Under each drive axle of a hull-climbing robot hangs a row of strong magnets, potted in a carrier that faces the steel. Something must close the row from below, slide over whatever it touches and keep the blocks in if the resin cracks.

Heights are from the hull; the carrier's middle is the datum along and across.
- Carrier: 212 mm long, 113 mm wide, top at 55 mm, with upright end faces.
- Its underside is five flats, one under each magnet and flush with it. They touch an arc of 600 mm radius every 3.8°, the middle one at 10.7 mm; the outer two, at 7.6°, run on to the end faces, which they meet in edges rounded to 2 mm.
- M4 threads in both end faces, at 45 mm height and 30 mm either side of the middle.
- Nothing may hang lower than 9 mm.
- Every millimetre between magnet and hull costs about a tenth of the grip.
- Grit, brine, knocks from weld beads. 400 a year.

Only 1.7 mm is free between the magnets and the lowest point allowed, and the skin has to survive grit. That calls for thin, tough sheet that doesn't carry the magnets' field past the hull: stainless 316, 0.8 mm thick. It lies on a bed of resin, 0.4 mm thick under the middle of each magnet and 0.07 mm where two flats meet, so its underside is at 9.5 mm.

The sheet is as wide as the carrier and follows its underside, rolled to the arc in the middle and straight toward the ends. There it turns up in two lips that cover the end faces to 52 mm. The lips put the screws out of reach of the hull, and a bead meets a rounded corner with a 1 mm inside radius, not a cut edge.

Two 4.5 mm holes in each lip take the M4 screws. The blank is laser-cut with its holes, the lips are bent, and then the middle is rolled. No forming tool is needed.

The part in CadQuery (millimetres):

```python
"""Magnet shell. x runs along the carrier from its middle, y up from the hull, z across."""

from math import cos, radians, sin
import cadquery as cq

CLEAR = {3: 3.4, 4: 4.5, 5: 5.5, 6: 6.6, 8: 9, 10: 11}


class Pack:
    # a block's side and length, and the middle one's height; the arc's radius and angle a block; the carrier's half length and top
    def __init__(self, side, length, gap, arc, step, half, deck):
        self.side, self.length, self.gap = side, length, gap
        self.arc, self.step = arc, step
        self.half, self.deck = half, deck


DRIVE_PACK = Pack(35, 105, 10.7, 600, 3.8, 106, 55)
MAGNETS = 5
PACK_WALL = 4
POTTING_T, SHELL_T, SHELL_BEND, SHELL_LIP, SHELL_SCREW, SHELL_SCREW_X = 0.4, 0.8, 1, 3, 10, (-30, 30)  # lip and screws: below the carrier's top


def polar(r, angle):
    return r * cos(radians(angle)), r * sin(radians(angle))


BLOCK_STEPS = [k - (MAGNETS - 1) / 2 for k in range(MAGNETS)]
pack_width = lambda pack: pack.length + 2 * PACK_WALL
pack_tilt = lambda pack: BLOCK_STEPS[-1] * pack.step  # of the outer blocks


def shell_body(pack, out=0.0):
    """The full body inside a pack's shell, up to the top of its lips; out grows its sides and underside."""
    tilt, r, top = pack_tilt(pack), pack.arc + POTTING_T, pack.deck - SHELL_LIP
    centre = pack.gap + pack.arc  # height of the arc's centre
    across, down = polar(r - SHELL_BEND, tilt - 90)
    bend_x = pack.half - SHELL_BEND
    bend_y = centre + down + (bend_x - across) * sin(radians(tilt)) / cos(radians(tilt))

    side = pack.half + out
    dx, dy = polar(SHELL_BEND + out, tilt - 90)
    flat_x, flat_y = bend_x + dx, bend_y + dy  # outer end of the flat
    dx, dy = polar(r + out, tilt - 90)
    arc_x, arc_y = dx, centre + dy  # inner end of the flat
    return (
        cq.Workplane("XY")
        .moveTo(-side, top)
        .lineTo(-side, bend_y)
        .tangentArcPoint((-flat_x, flat_y), relative=False)
        .lineTo(-arc_x, arc_y)
        .threePointArc((0, centre - r - out), (arc_x, arc_y))
        .lineTo(flat_x, flat_y)
        .tangentArcPoint((side, bend_y), relative=False)
        .lineTo(side, top)
        .close()
        .extrude(pack_width(pack) / 2, both=True)
    )


pack = DRIVE_PACK

screws = (
    cq.Workplane("YZ")
    .pushPoints([(pack.deck - SHELL_SCREW, z) for z in SHELL_SCREW_X])
    .circle(CLEAR[4] / 2)
    .extrude(pack.half + 2 * SHELL_T, both=True)
)

result = shell_body(pack, SHELL_T).cut(shell_body(pack)).cut(screws)
```
